- Closes the back of an exoskeleton's spine plate over its cable ways, and comes off for service without disturbing any other cover.
- Heights run up the spine from hip level; depths go back from the plate's middle plane.
- The plate's rear face is 8 back, with M4 threads at 200 and 375 up, 105 to each side.
- Looms of 6 mm come through the cable ways, at 196 to 240 up, and run 21 back, down into the pelvis cover.
- The pelvis cover ends at 172 up, and another rear cover begins at 400. Front shells, 264 mm wide at 270 up and 260 from 330 up, meet it at the middle plane.
- A handle foot on each side, 112 out from the middle, runs from 160 to 316 up and reaches 29 back.
- Wiped down daily, leaned on by chair backs; 30 a year.

What has to come off for service should come off alone, so this cover spans just the 228 mm between its two neighbours, with butt joints at both ends. Four M4 screws from behind release it.

It is a tray about 40 mm deep with a 3 mm wall, which leaves more than 10 mm behind the looms. Its sides lean in slightly from the front shells' width.

Long bosses of 13 mm stand on the spine plate and run out to the skin. When someone leans on the cover, they pass the push to the plate. The screw heads sit at their feet, on 4 mm of plastic, so short M4 × 12 screws serve and nothing sticks out.

The side walls are notched 1 mm clear of the handle feet, so the handles stay on. Printing in PA12 needs no tool, which suits 30 a year.

The part in build123d (millimetres):

```python
"""Service cover. X runs up the spine from hip level, and Z from the plate's middle plane toward the wearer, so depths to the rear are negative."""

import math
from bisect import bisect
from collections import namedtuple
from functools import cache
from itertools import accumulate
from build123d import *

SPINE_T = 16
SPINE_HALF = 112
SHELL_SEAMS = (255, 400)  # front and rear shells are parted to suit the printer
REAR_ROWS = [(172, -132, 132, -40, 30, 6, 0), (270, -132, 132, -39, 30, 6, 0), (330, -130, 130, -37, 30, 6, 0), (500, -130, 130, -33, 30, 6, 0), (618, -128, 128, -31, 30, 6, 0)]
SHELL_WALL = 3
SHELL_CROWN = 62
HANDLE_AT = 238
HANDLE_FOOT = (156, 30, 40)
HANDLE_Z = -16
EYE_AT = (562, 62)
EYE_POST = (34, 25)
CUT, KEEP = Mode.SUBTRACT, Mode.INTERSECT
X, Y, Z = Vector(1, 0, 0), Vector(0, 1, 0), Vector(0, 0, 1)


def spot(at, z=Z, x=None):
    """A place whose Z axis points along z."""
    return Plane(origin=at, z_dir=z, x_dir=x or (Z if abs(Vector(z).X) > 0.9 else X)).location


def corner(a, b, c, r):
    """Start, middle and end of the arc that rounds corner b."""
    u, v = (a - b).normalized(), (c - b).normalized()
    half = math.radians(u.get_angle(v)) / 2
    return b + u * (r / math.tan(half)), b + (u + v).normalized() * (r / math.sin(half) - r), b + v * (r / math.tan(half))


def joined(turns):
    """A face from arcs and sharp corners, with straight lines between them."""
    edges = []
    for this, after in zip(turns, turns[1:] + turns[:1]):
        if len(this) == 3:
            edges.append(Edge.make_three_point_arc(*this))
        if (after[0] - this[-1]).length > 1e-4:
            edges.append(Edge.make_line(this[-1], after[0]))
    return Face(Wire(edges))


def outline(*corners):
    """A polygon of corners (u, v) or (u, v, radius)."""
    p = [Vector(c[:2]) for c in corners]
    return joined([corner(p[k - 1], p[k], p[(k + 1) % len(p)], c[2]) if len(c) > 2 and c[2] else (p[k],) for k, c in enumerate(corners)])


def oblong(u0, u1, v0, v1, r=0):
    return outline((u0, v0, r), (u1, v0, r), (u1, v1, r), (u0, v1, r))


def prism(axis, sketch, start, end, edge=0, bevel=0, ends=(0, 1)):
    """A sketch in (y, z), (x, z) or (x, y), drawn out along X, Y or Z; edge rounds and bevel chamfers the rims at its low (0) and high (1) end."""
    plane, way = {"X": (Plane.YZ, X), "Y": (Plane.XZ, Y), "Z": (Plane.XY, Z)}[axis]
    solid = Solid.extrude(Pos(way * min(start, end)) * plane.location * sketch, way * abs(end - start))
    if edge or bevel:
        faces = solid.faces().sort_by(Axis((0, 0, 0), way))
        rims = [e for k in ends for e in faces[-k].outer_wire().edges()]
        solid = solid.fillet(edge, rims) if edge else solid.chamfer(bevel, None, rims)
    return solid


def pad(axis, sketch, start, end, mode=Mode.ADD, **rims):
    add(prism(axis, sketch, start, end, **rims), mode=mode)


def pocket(axis, sketch, start, end, **rims):
    pad(axis, sketch, start, end, CUT, **rims)


def lathed(profile):
    """A solid of revolution about Z from corners (radius, z)."""
    return Solid.revolve(Plane.XZ.location * outline(*profile), 360, Axis.Z)


def holes(spots, profile, frame=Location()):
    with Locations(*(frame * s for s in spots)):
        add(lathed([(0, profile[0][1]), *profile] + [(0, profile[-1][1])] * bool(profile[-1][0])), mode=CUT)


def bosses(spots, d, start, end, frame=Location(), within=None):
    posts = [frame * s * Pos(0, 0, start) * Solid.make_cylinder(d / 2, end - start) for s in spots]
    add([p & within for p in posts] if within else posts)


CLEARANCE = {2.2: 2.7, 3: 3.4, 4: 4.5, 4.2: 4.8, 5: 5.5, 6: 6.6, 8: 9}
HEAD = {3: 5.5, 4: 7, 5: 8.5, 6: 10, 8: 13}
Screws = namedtuple("Screws", "kind d length grip spots")  # spots lie under the heads; grip: from there to the piece with the thread


def clear(screws, sink=0, frame=Location()):
    """Clearance holes, countersunk or with a counterbore of depth sink."""
    r, head = CLEARANCE[screws.d] / 2, {"cap": HEAD.get(screws.d, 0) / 2 + 0.5, "button": screws.d + 0.25, "sunk": 1.12 * screws.d}.get(screws.kind)
    top = [(head, 0), (r, r - head)] if screws.kind == "sunk" else [(head, sink), (head, 0), (r, 0)] if sink else [(r, 0)]
    holes(screws.spots, [*top, (r, -screws.grip)], frame)


def section(x, y0, y1, z0, z1, n, mid, slope, side):
    """The outline across X at x: y0 to y1 wide at height mid, z0 to z1 high. n: 2 an ellipse, 3 full, 6 nearly square; (above, below) if they differ. Both halves lean in from mid by slope, the draft."""
    y, half, edges = (y0 + y1) / 2, (y1 - y0) / 2, []
    for high, power in zip((z1 - mid, z0 - mid), n if isinstance(n, tuple) else (n, n)):
        if abs(high) < 1e-6:
            edges.append(Edge.make_line((x, y1, mid), (x, y0, mid)))
            continue
        lean = min(slope * abs(high), 0.6 * half)
        turns = [k * math.pi / 400 for k in range(401)]
        rise = [abs(math.sin(t)) ** (2 / power) if 0 < k < 400 else 0 for k, t in enumerate(turns)]
        fine = [Vector(x, y + (half - lean * r) * math.copysign(abs(math.cos(t)) ** (2 / power), math.cos(t)), mid + high * r) for t, r in zip(turns, rise)]
        run = [0, *accumulate((b - a).length for a, b in zip(fine, fine[1:]))]
        spots = [(bisect(run, s := run[-1] * k / 12) - 1, s) for k in range(1, 12)]
        points = [fine[0], *(fine[i] + (fine[i + 1] - fine[i]) * ((s - run[i]) / (run[i + 1] - run[i])) for i, s in spots), fine[-1]]
        ways = [Vector(0, -lean, way * high).normalized() * (run[-1] / 12) for way in (1, -1)]
        edges.append(Edge.make_spline(points, ways, parameters=list(range(13)), scale=False))
    return Wire([edges[side < 0], Edge.make_line((x, y0, mid), (x, y1, mid))] if side else edges)


def rounded(s, depth, how):
    """Rows that close the end s over depth: a "dome", a barrel about "y" or "z" (which narrows at its tip, for draft), or "flat" with an edge of that radius."""
    x, y0, y1, z0, z1, n, mid = s
    y, out = (y0 + y1) / 2, []
    for f in (0.12, 0.2, 0.3, 0.4, 0.5, 0.6, 0.7, 0.8, 0.87, 0.93, 0.97, 0.99, 1):
        fy, fz = {"dome": (f, f), "y": (1, f), "z": (f, 1 - (1 - f) ** 4 * 1.3), "flat": (1, 1)}[how]
        edge = abs(depth) * (1 - f) * (how == "flat")
        out.append((x + depth * (1 - math.sqrt(1 - f * f)), y + (y0 - y) * fy + edge, y + (y1 - y) * fy - edge, mid + (z0 - mid) * fz + edge, mid + (z1 - mid) * fz - edge, n, mid))
    return out


def even(rows):
    """Rows at even steps, on curves that pass through the given ones and never overshoot them: a loft through uneven sections bulges."""
    flat = [(*r[:5], *(r[5] if isinstance(r[5], tuple) else (r[5], r[5])), r[6]) for r in rows]
    steps = [math.hypot(b[0] - a[0], max(abs(v - u) for u, v in zip(a[1:5], b[1:5]))) for a, b in zip(flat, flat[1:])]
    rates = [[(v - u) / h for u, v in zip(a, b)] for a, b, h in zip(flat, flat[1:], steps)]
    slopes = [rates[0], *([2 * p * q / (p + q) if p * q > 0 else 0 for p, q in zip(a, b)] for a, b in zip(rates, rates[1:])), rates[-1]]
    out, count = [], min(max(round(sum(steps) / 15), 20), 40)
    for i in range(count):
        s, k = i * sum(steps) / (count - 1), 0
        while k < len(steps) - 1 and s > steps[k]:
            s, k = s - steps[k], k + 1
        t, h = s / steps[k], steps[k]
        r = [(1 + 2 * t) * (1 - t) ** 2 * a + t * (1 - t) ** 2 * h * p + t * t * (3 - 2 * t) * b + t * t * (t - 1) * h * q for a, b, p, q in zip(flat[k], flat[k + 1], slopes[k], slopes[k + 1])]
        out.append((*r[:5], (r[5], r[6]), r[7]))
    return out


def laid(rows, wall, start, end, past):
    rows = [(*r[:5], r[5] if len(r) > 5 else 2.5, r[6] if len(r) > 6 else (r[3] + r[4]) / 2) for r in rows]
    if wall:
        slope = lambda k, i: (rows[min(k + 1, len(rows) - 1)][i] - rows[max(k - 1, 0)][i]) / (rows[min(k + 1, len(rows) - 1)][0] - rows[max(k - 1, 0)][0])
        rows = [(r[0], *(r[i] + wall * math.hypot(1, slope(k, i)) * (1 if i % 2 else -1) for i in range(1, 5)), *r[5:]) for k, r in enumerate(rows)]
    for way, how in ((1, start), (-1, end)):
        first, rest = (rows[0], rows[1:]) if way > 0 else (rows[-1], rows[-2::-1])
        first = (first[0] + way * (wall if how else -past * bool(wall)), *first[1:])
        rows = ((rounded(first, way * max(how[0] - wall, 1), how[1]) if how else [first]) + rest)[::way]
    return even(rows)


def body(rows, wall=0.0, start=None, end=None, side=0, past=1.0, draft=1.5, at=Plane.XY):
    """A smooth solid along X through rows (x, y0, y1, z0, z1, n, mid); n and mid may be left off; mid = z0 (a flat bottom) is for solid bodies with square or dome ends only.
    start, end: (depth, "dome", "y", "z" or "flat") closes that end inside the first or last x, round or with an edge radius, and the next row lies further in than depth; None cuts it square and leaves it open.
    With wall: the room inside, which runs past an open end. side: 1 or -1 gives only what lies above or below mid; a room then reaches 1 past it, so that a half shell is the one less the other. at: where X, Y and Z lie."""
    rows = [(*r[:6], r[6] - side * bool(wall)) for r in laid(rows, wall, start, end, past)]
    near = [(rows[max(k - 1, 0)], rows[min(k + 1, len(rows) - 1)]) for k in range(len(rows))]
    steep = [min(math.hypot(1, max(abs(b[1] - a[1]), abs(b[2] - a[2])) / (b[0] - a[0])), 4) for a, b in near]
    return Solid.make_loft([at * section(*r, math.tan(math.radians(draft)) * s, side) for r, s in zip(rows, steep)])


REAR_SCREWS = Screws("button", 4, 12, 4, [spot((x, y, -SPINE_T / 2 - 4), -Z) for x in (200, 375, 425, 520) for y in (-105, 105)])
EYES = [spot((EYE_AT[0], a * EYE_AT[1], -SPINE_T / 2 - EYE_POST[1]), -Z) for a in (-1, 1)]


def handle_ways():
    length, height, depth = HANDLE_FOOT
    for side in (-1, 1):
        pocket("Y", oblong(HANDLE_AT - length / 2 - 1, HANDLE_AT + length / 2 + 1, HANDLE_Z - 14, HANDLE_Z + depth - 12, 6), side * (SPINE_HALF - 1), side * 170)


@cache
def rear_shell():
    ends = dict(end=(SHELL_CROWN, "z"), side=-1)
    skin = body(REAR_ROWS, SHELL_WALL / 2, **ends)
    with BuildPart() as part:
        add(body(REAR_ROWS, **ends))
        add(body(REAR_ROWS, SHELL_WALL, **ends), mode=CUT)
        bosses(REAR_SCREWS.spots, 13, -REAR_SCREWS.grip, 50, within=skin)
        clear(REAR_SCREWS, 50)
        holes(EYES, [(EYE_POST[0] / 2 + 0.5, 10), (EYE_POST[0] / 2 + 0.5, -10)])
        handle_ways()
    return part.part


shell = rear_shell()
x0 = 0
x1 = SHELL_SEAMS[1]

with BuildPart() as part:
    add(shell)
    pad("X", oblong(-200, 200, -100, 100), x0 + 0.15, x1 - 0.15, KEEP)

result = part.part
```
